Last gear of a servo, 40 teeth, driven by a steel pinion: 14 teeth, module 0.4, 20°, shift +0.3, teeth thinned 0.02, axis 10.8 away, toothed from z 2.4 to 6.1. z = 0 is the lower face of the gear's own bearing.

- Bearing 8 outside, 2 wide, fixed inner ring 6 across; the gear slides over it.
- Output shaft, from above: hexagon 4.5 across flats, two corners cut to 4.0, corners rounded 0.6, 3.5 long; its collar sits at z 7.55.
- Sensor coupler, same hexagon, z 2.3 to 4.0.
- Grooved stop pin 2 x 5, parallel to the axis at radius 5.75, opposite the pinion at mid-travel, z 2.9 to 7.9; 123 N at its stops, 90° each way.
- Another gear leaves a radius of 3.95 free above z 6.1.

Torque 0.71 N m; backlash at least 0.08, for scattered centres. Keep it light. 20,000 yearly.

Low mass and 89 N at the teeth (0.71 N m at 8 mm) lead to 7075-T6, turned, broached, hobbed and hard anodised. The teeth are 3.4 wide; their roots see about 230 MPa, under half the yield.

A shift of -0.45 against the pinion's +0.3, with 0.02 of thinning on each gear, gives 0.084 of backlash and 0.16 of tip clearance.

The lower hub, 9.4 across, holds the bearing in an 8.01 bore with 0.7 of wall. A recess 0.2 deep keeps the floor off the fixed inner ring. The upper hub is 7.4, which clears the neighbouring gear by about 0.25.

One broached hexagon runs through and keys both shaft and coupler. Its two cut corners leave each only two positions, half a turn apart. The pin's hole leaves just under 0.6 to the tooth roots; the stop force acts along the rim, not toward that thin wall.

CAD program (FreeCAD, mm):

```python
"""Output wheel. z = 0 at the underside of its lower hub; WHEEL_Z, HUB_TOP and the bearings' heights count from the servo's underside, 26 lower."""

import FreeCAD as App
import Part
from FreeCAD import Vector
from math import acos, cos, pi, radians, sin, tan

EASE = 0.15  # seams and small lead-ins
LEAD_IN = 0.3
STAGES = [(0.3, 12, 48, 0.025),
          (0.3, 16, 44, 0.025), (0.4, 12, 33, 0.02), (0.4, 14, 40, 0.02)]
PINION_SHIFT, WHEEL_SHIFT, PRESSURE = 0.3, -0.45, 20  # pinions are shifted out, and wheels further in
CASE_PLAY = 0.15  # between the shaft's collar and the bearing above it, for the scatter of the case's mouldings
WHEEL_Z = [24.45, 26.85, 32.1, 28.35]  # underside of each wheel's teeth
WHEEL_T = [1, 1.2, 2, 3.4]
TOP_BEARING_Z = 34.4
LOW_BEARING, LOW_BEARING_Z = (5, 8, 2), 26  # MR85
RING_T = 0.55  # of a bearing's ring
RING_RELIEF = 0.2  # keeps a shoulder off the other ring
SEAT_PLAY = 0.01  # each bearing is pressed on its moulding; the shaft and the wheel slide on its other ring
HEX_AF = 4.5
HEX_NARROW, HEX_R = 4, 0.6  # two of its corners are cut off, so that the coupler's slot always points to the stop pin
LOW_HUB_D, TOP_HUB_D = 9.4, 7.4
COLLAR_T = 0.7
HUB_TOP = TOP_BEARING_Z - CASE_PLAY - COLLAR_T
STOP_D = 2
STOP_R = 5.75


def bore(d, mouth, floor, lead_in=EASE):
    """What a hole takes away, from its chamfered mouth to its floor."""
    way, r = (1 if floor > mouth else -1), d / 2
    axis = Vector(0, 0, way)
    cone = Part.makeCone(r + lead_in, r, lead_in, Vector(0, 0, mouth), axis)
    hole = Part.makeCylinder(r, abs(floor - mouth) - lead_in, Vector(0, 0, mouth + way * lead_in), axis)
    return cone.fuse(hole)


def gear_data(stage, which):
    """Module, teeth, shift and backlash of a stage's pinion or wheel."""
    module, pinion, wheel, backlash = STAGES[stage]
    return (module, pinion, PINION_SHIFT, backlash) if which == "pinion" else (module, wheel, WHEEL_SHIFT, backlash)


def toothed(module, teeth, shift, backlash):
    """Involute teeth, the first on +x."""
    pitch, angle = module * teeth / 2, radians(PRESSURE)
    base = pitch * cos(angle)
    root, tip = pitch - module * (1.25 - shift), pitch + module * (1 + shift)
    involute = lambda a: tan(a) - a
    half = lambda r: (module * (pi / 2 + 2 * shift * tan(angle)) - backlash) / (2 * pitch) + involute(angle) - involute(acos(min(base / r, 1)))
    polar = lambda r, a: Vector(r * cos(a), r * sin(a), 0)
    start = max(base, root)
    middle = start + 0.45 * (tip - start)
    step = 2 * pi / teeth
    edges = []
    for i in range(teeth):
        mid = i * step
        at = lambda r, side: polar(r, mid + side * half(r))
        foot = half(start)
        if start > root:
            edges.append(Part.LineSegment(polar(root, mid - foot), at(start, -1)).toShape())
        edges.append(Part.Arc(at(start, -1), at(middle, -1), at(tip, -1)).toShape())
        edges.append(Part.Arc(at(tip, -1), polar(tip, mid), at(tip, 1)).toShape())
        edges.append(Part.Arc(at(tip, 1), at(middle, 1), at(start, 1)).toShape())
        if start > root:
            edges.append(Part.LineSegment(at(start, 1), polar(root, mid + foot)).toShape())
        edges.append(Part.Arc(polar(root, mid + foot), polar(root, mid + step / 2), polar(root, mid + step - foot)).toShape())
    return Part.Face(Part.Wire(edges))


def output_key(height, press=0):
    """The output wheel's broached hole, or so much larger what is pressed into it."""
    r = (HEX_AF + press) / 2 / cos(pi / 6)
    corners = [Vector(r * cos(radians(a)), r * sin(radians(a)), 0) for a in range(30, 390, 60)]
    key = Part.Face(Part.makePolygon(corners + corners[:1])).extrude(Vector(0, 0, height))
    width = HEX_NARROW + press
    key = key.common(Part.makeBox(2 * HEX_AF, width, height, Vector(-HEX_AF, -width / 2, 0)))
    upright = [e for e in key.Edges if e.BoundBox.ZLength > height / 2]
    return key.makeFillet(HEX_R + press / 2, upright)


teeth_z, high = WHEEL_Z[3] - LOW_BEARING_Z, HUB_TOP - LOW_BEARING_Z

wheel = Part.makeCylinder(LOW_HUB_D / 2, teeth_z)
wheel = wheel.fuse(Part.makeCylinder(TOP_HUB_D / 2, high - teeth_z, Vector(0, 0, teeth_z))).removeSplitter()
rims = [e for e in wheel.Edges if e.CenterOfMass.z < 0.01 or e.CenterOfMass.z > high - 0.01]
wheel = wheel.makeChamfer(EASE, rims)

rim = toothed(*gear_data(3, "wheel")).extrude(Vector(0, 0, WHEEL_T[3]))
rim = rim.cut(Part.makeCylinder(STOP_D / 2, WHEEL_T[3] + 2, Vector(-STOP_R, 0, -1)))
wheel = wheel.fuse(rim.translated(Vector(0, 0, teeth_z))).removeSplitter()

wheel = wheel.cut(bore(LOW_BEARING[1] + SEAT_PLAY, 0, LOW_BEARING[2], LEAD_IN))
wheel = wheel.cut(Part.makeCylinder(LOW_BEARING[1] / 2 - RING_T, LOW_BEARING[2] + RING_RELIEF))
wheel = wheel.cut(output_key(high))
wheel = wheel.cut(bore(HEX_NARROW - 0.1, high, high - 1, 0.5))

result = wheel.removeSplitter()
Part.show(result)
```
